Two of these close round the flanged joint between a robot's elbow and forearm, and should be identical: 3,000 a year.

The joint's two faces meet at z = 0. Together they form a rib of Ø64 at its tip and Ø59 at its root, 4.6 mm wide at the root, with flanks that lean 15°. There is free space from z = −4.35 to +4.35. Outside, a trim ring of Ø80 bore covers everything; two M2 screws hold it to each half, 14° either side of the half's middle, at z = −0.65.

The joint carries 36 N m of torque and 65 N m of tilt, and it must not work loose. A technician opens it with a hex key from the side, with the trim ring off.

Two halves drawn together by a screw at each end do the job, and each half has a clearance hole at one end and a thread at the other, so one part serves twice. A 7075-T6 ring is turned with its inner V and then slit. The slits leave a 2 mm gap, so the halves don't meet before the flanks grip. The screws can close only 0.6 mm of it: then the clamp's Ø59.6 bore rests on the Ø59 root and the flanks get no tighter. That travel takes up 0.16 mm of slack in width between groove and rib.

The groove is 0.4 mm deeper than the rib, so only the flanks touch. Two M3 screws at 3 kN each give 2π × 3 / (2 tan 23.5°) = 22 kN between the faces, with 15° of flank and 8.5° of friction. By friction that holds about 100 N m of torque.

Outside diameter is 80 mm and width 8.3 mm, which nearly fills the room under the trim ring. The screws lie 35.8 mm from the axis. The clearance hole leaves 1.7 mm of metal to the groove and the counterbore's floor only 1.1 mm, which is why I don't use a softer alloy. The counterbore is open at its side, since the screw stands so close to the edge.

The part in OpenSCAD (millimetres):

```openscad
// Clamp half. The joint's faces, at z = 0 in the brief, lie at z = VEE_Z here.

$fn = 96;

RING_R = 42.5;
RING_WIDTH = 10;
BAND_THICK = 2.5;
BAND_SCREW_ANGLE = 14;
OUTPUT_FLANGE = 5;
NECK_R = 29.5;
VEE_R = 32;
VEE_ROOT = 2.3;
VEE_ANGLE = 15;
VEE_Z = 10.65;
VEE_WIDTH = 8.3;
VEE_GAP = 2;
VEE_SCREW_X = 35.8;
VEE_SCREW_SEAT = 7;
VEE_FLAT = 1.8;
PITCH = [[2, 0.4], [3, 0.5]];

BAND_BORE_R = RING_R - BAND_THICK;
CHAMFER = 0.3;
eps = 0.2;

// A point on the V: side -1 is the lower flank, 1 the upper.
function flank(r, side) =
    [r, VEE_Z + side * (VEE_ROOT - (r - NECK_R) * tan(VEE_ANGLE))];

module chamfered_rectangle(size, c) {
    hull() {
        translate([c, 0]) square([size.x - 2 * c, size.y]);
        translate([0, c]) square([size.x, size.y - 2 * c]);
    }
}

module vee_profile() {
    difference() {
        translate([NECK_R + 0.3, VEE_Z - VEE_WIDTH / 2])
            chamfered_rectangle([BAND_BORE_R - NECK_R - 0.3, VEE_WIDTH], CHAMFER);
        polygon([flank(NECK_R, 1), flank(VEE_R + 0.4, 1),
                 flank(VEE_R + 0.4, -1), flank(NECK_R, -1)]);
    }
}

// A blind tapped hole, down from z = 0, with the tap's run-out below the thread.
module tapped_hole(d, depth) {
    pitch = lookup(d, PITCH);
    translate([0, 0, -depth]) cylinder(h = depth + eps, d = d);
    translate([0, 0, -depth - 2 * pitch])
        cylinder(h = 2 * pitch + eps, d = d - pitch);
}

module vee_screw_cut() {
    translate([-VEE_SCREW_X, VEE_SCREW_SEAT, VEE_Z]) rotate([-90, 0, 0]) {
        translate([0, 0, VEE_GAP / 2 - VEE_SCREW_SEAT - eps])
            cylinder(h = VEE_SCREW_SEAT - VEE_GAP / 2 + 2 * eps, d = 3.4);
        cylinder(h = 17 + eps, d = 6);
        // opens the side of the counterbore
        translate([-VEE_FLAT - 10, -10, 0]) cube([10, 20, 30]);
    }
}

module vee_clamp_holes() {
    vee_screw_cut();
    translate([VEE_SCREW_X, VEE_GAP / 2, VEE_Z]) rotate([90, 0, 0])
        tapped_hole(3, 9);
    for (a = [90 - BAND_SCREW_ANGLE, 90 + BAND_SCREW_ANGLE])
        rotate([0, 0, a])
            translate([BAND_BORE_R, 0, OUTPUT_FLANGE + RING_WIDTH / 2])
                rotate([0, 90, 0]) tapped_hole(2, 4.5);
}

difference() {
    intersection() {
        rotate_extrude($fn = 360) vee_profile();
        translate([-RING_R, VEE_GAP / 2, 0])
            cube([2 * RING_R, RING_R, VEE_Z + VEE_WIDTH]);
    }
    vee_clamp_holes();
}
```
